Under a robotic mower's sealed housing, a dealer needs access to a service socket. This part closes the hole for the rest of the time. Measure from the middle of the hole, on the housing's flat underside.
- Hole 26 × 32 mm (x by y), corners 4 mm, through a 3.5 mm floor.
- Round it the housing has a recess, 33.6 × 39.6 mm and 1.4 mm deep. A foam seal 2 mm thick lies there, with an inner edge of 26.4 × 32.4 mm.
- Two bosses for 3 mm thread-forming screws at y = ±23.
- Free flat face: 26 mm to the left, 23 mm to the right, 42 mm to the rear.
- Splashes, wet grass and stones from below; no other load.
- Fitted from below, often by feel. 20,000 a year.

A flat plate would seal, but it would be hard to place by feel and could trap the foam. So the plate carries a hollow plug, 25.4 × 31.4 mm, which enters the hole with 0.3 mm on each side and stands inside the seal's inner edge. It is 4 mm high with a 1.8 mm wall, so the plate doesn't sink behind it.

The plate is 38 × 58 mm and 3 mm thick. It overlaps the recess all round and rests on the housing, so the foam is squeezed from 2 to 1.4 mm and no more. The two 3.4 mm screw holes lie beyond the recess, outside the seal.

PC-ABS is tough enough for stones and moulds in one shot with a plain parting at the inner face. The plate's edges lean 10 degrees. Shallow grooves and a small recess mark the underside.

The model, in FreeCAD:

```python
"""Hatch, as fitted: the middle of the hole, on the housing's underside, is at (110, -73, 60), and z points up into the housing."""

import FreeCAD as App
import Part
from FreeCAD import Vector
from math import cos, radians, sin, tan

DRAFT = 1
SMALL = (2.4, 6, 3.4)
FLOOR_Z = 60
HATCH, HATCH_OPENING, HATCH_SCREWS = (110, -73, 38, 58), (110, -73, 26, 32), [(110, -50), (110, -96)]


def outline(oblong, z=0, inset=0):
    """Lines and corner arcs at height z, for an oblong (x, y, length, width, corner radius) drawn in by inset."""
    x, y, length, width, r = oblong
    dx, dy = length / 2 - inset, width / 2 - inset
    if not r:
        return Part.makePolygon([
            Vector(x - dx, y - dy, z),
            Vector(x + dx, y - dy, z),
            Vector(x + dx, y + dy, z),
            Vector(x - dx, y + dy, z),
            Vector(x - dx, y - dy, z),
        ])
    r = max(r - inset, 0.4)
    stops, edges = [], []
    for sx, sy, angle in ((-1, -1, 180), (1, -1, 270), (1, 1, 0), (-1, 1, 90)):
        centre = Vector(x + sx * (dx - r), y + sy * (dy - r), z)
        stops.append([centre + Vector(r * cos(radians(a)), r * sin(radians(a)), 0)
                      for a in (angle, angle + 45, angle + 90)])
    for (start, middle, end), following in zip(stops, stops[1:] + stops[:1]):
        edges.append(Part.Arc(start, middle, end).toShape())
        edges.append(Part.LineSegment(end, following[0]).toShape())
    return Part.Wire(edges)


def block(oblong, z0, z1, draft=DRAFT, inset=0):
    """An outline extruded up or down from z0, narrowing by the draft."""
    narrowed = inset + abs(z1 - z0) * tan(radians(draft))
    return Part.makeLoft([outline(oblong, z0, inset), outline(oblong, z1, narrowed)], True, True)


def bore(at, d, z0, z1):
    return Part.makeCylinder(d / 2, z1 - z0, Vector(at[0], at[1], z0))


under, plug = FLOOR_Z - 3, (*HATCH[:2], HATCH_OPENING[2] - 0.6, HATCH_OPENING[3] - 0.6, 3.7)

hatch = block((*HATCH, 4), FLOOR_Z, under, 10).fuse(block(plug, FLOOR_Z, FLOOR_Z + 4)).removeSplitter()
hatch = hatch.cut(block(plug, FLOOR_Z + 4, FLOOR_Z, DRAFT, 1.8))
for y in (-15, 0, 15):
    hatch = hatch.cut(block((HATCH[0], HATCH[1] + y, 34, 1.6, 0), under, under + 0.8, 10))
hatch = hatch.cut(block((HATCH[0] + 8, HATCH[1], 6, 18, 1), under, under + 1.4, 10))
for at in HATCH_SCREWS:
    hatch = hatch.cut(bore(at, SMALL[2], under, FLOOR_Z))

result = hatch.removeSplitter()
Part.show(result)
```
